Please design the soft support for the head end of a small vacuum pump, 53 g at 5,000 rpm. It must hold the head sideways and lengthwise and stop the pump from turning in its frame. Take the head's end face and the pump's axis as datum.

Head: 27 mm across. On its face are three screw heads, 3.8 mm across and 1.6 mm high, on a 10.6 mm radius at 60, 180 and 300 degrees from "up". Two 3.1 mm ports stand at the centre and 7.5 mm above it; a 4.5 mm tube goes on the upper one.

Frame: a 30 mm round seat, touching mainly from 1.5 to 3.5 mm behind the face, and a 1.6 mm thick stop 2.5 mm in front of it. The stop has a notch 6.8 mm wide, from 6 to 11 mm below the axis. A board stands 15 mm to one side, a plate 14.7 mm above and a floor 15 mm below. The head's back, 26 mm behind the face, rests on a 3.5 mm thick rubber collar against the frame.

Annual quantity: 1,500.

The support has to grip, cushion and locate at once, so I make it a cap in compression-moulded silicone. Its 26.4 mm bore stretches over the 27 mm head along a 5 mm skirt. Outside it is 30.2 mm across: a 1.9 mm wall pressed into a 1.5 mm gap, about a fifth.

The end wall is 2.9 mm thick and has 2.5 mm to fit in, so it presses the head back on the rubber collar: the two share 0.4 mm of squeeze and hold the pump lengthwise between them. A 1 mm chamfer helps it past the stop.

Turning is blocked in two steps. Three pockets take the head's screws and key the boot to the pump; a 6.6 mm wide key on the front enters the frame's notch.

A full circle of 15.1 mm radius would touch the board, the plate and the floor. Flats at 14.3 mm clear the board and floor by 0.7 mm and the plate by 0.4 mm as moulded; stretching the skirt over the head takes about 0.3 mm of that. One slot, 5.5 mm wide, lets both ports and the tube through.

The part in FreeCAD (millimetres):

```python
"""Pump boot."""

import math
import FreeCAD as App
import Part
from FreeCAD import Vector

BASE_H = 5
PUMP_Z = 18
PUMP_D = 27
HEAD_L = 26
TIE_R, TIE_ANGLE, TIE_HEAD_D, TIE_HEAD_H = 10.6, 60, 3.8, 1.6
PORT = (7.5, 0)
STRETCH = 0.6
SQUEEZE = 0.1
END_SQUEEZE = 0.4
CRADLE_R = 15
LIP_T = 1.6
BOOT_W, BOOT_SKIRT, BOOT_FLOOR, KEY_W, KEY_Z = 28.6, 5, 2.5, 6.6, 12
FLOOR_T = 2
FLOOR_Z = BASE_H + FLOOR_T
TUBE_D = 4.5


def rod(d, z0, z1, x=0, y=0):
    """A plain cylinder or hole between two heights."""
    return Part.makeCylinder(d / 2, z1 - z0, Vector(x, y, z0))


def make_pump_boot():
    """Cap on the pump's head: the head's three screws key it to the pump, and its own key to the notch in the frame's stop.

    z runs forward along the pump's axis, with the head's end face at z = 26; up is +x.
    """
    front = HEAD_L + BOOT_FLOOR + END_SQUEEZE
    boot = rod(2 * (CRADLE_R + SQUEEZE), HEAD_L - BOOT_SKIRT, front)
    rim = [e for e in boot.Edges if e.CenterOfMass.z > front - 0.01]
    boot = boot.makeChamfer(1, rim)  # lead-in past the frame's stop
    boot = boot.common(Part.makeBox(BOOT_W, BOOT_W, front, Vector(-BOOT_W / 2, -BOOT_W / 2, 0)))

    r = (TUBE_D + 1) / 2
    a, b = Vector(0, -r, HEAD_L), Vector(PORT[0], -r, HEAD_L)
    c, d = Vector(PORT[0], r, HEAD_L), Vector(0, r, HEAD_L)
    slot = Part.Wire([
        Part.LineSegment(a, b).toShape(),
        Part.Arc(b, Vector(PORT[0] + r, 0, HEAD_L), c).toShape(),
        Part.LineSegment(c, d).toShape(),
        Part.Arc(d, Vector(-r, 0, HEAD_L), a).toShape(),
    ])
    boot = boot.cut(Part.Face(slot).extrude(Vector(0, 0, front - HEAD_L)))  # for both ports

    boot = boot.cut(rod(PUMP_D - STRETCH, HEAD_L - BOOT_SKIRT, HEAD_L))
    for x, y in ties():
        boot = boot.cut(rod(TIE_HEAD_D, HEAD_L, HEAD_L + TIE_HEAD_H + 0.1, x, y))

    key_h = KEY_Z - FLOOR_Z - 0.5
    key = Part.makeBox(key_h, KEY_W, LIP_T, Vector(KEY_Z - PUMP_Z - key_h, -KEY_W / 2, front))
    return boot.fuse(key).removeSplitter()


def ties():
    angles = [math.radians(TIE_ANGLE + i * 120) for i in range(3)]
    return [(TIE_R * math.cos(a), TIE_R * math.sin(a)) for a in angles]


result = make_pump_boot()
Part.show(result)
```
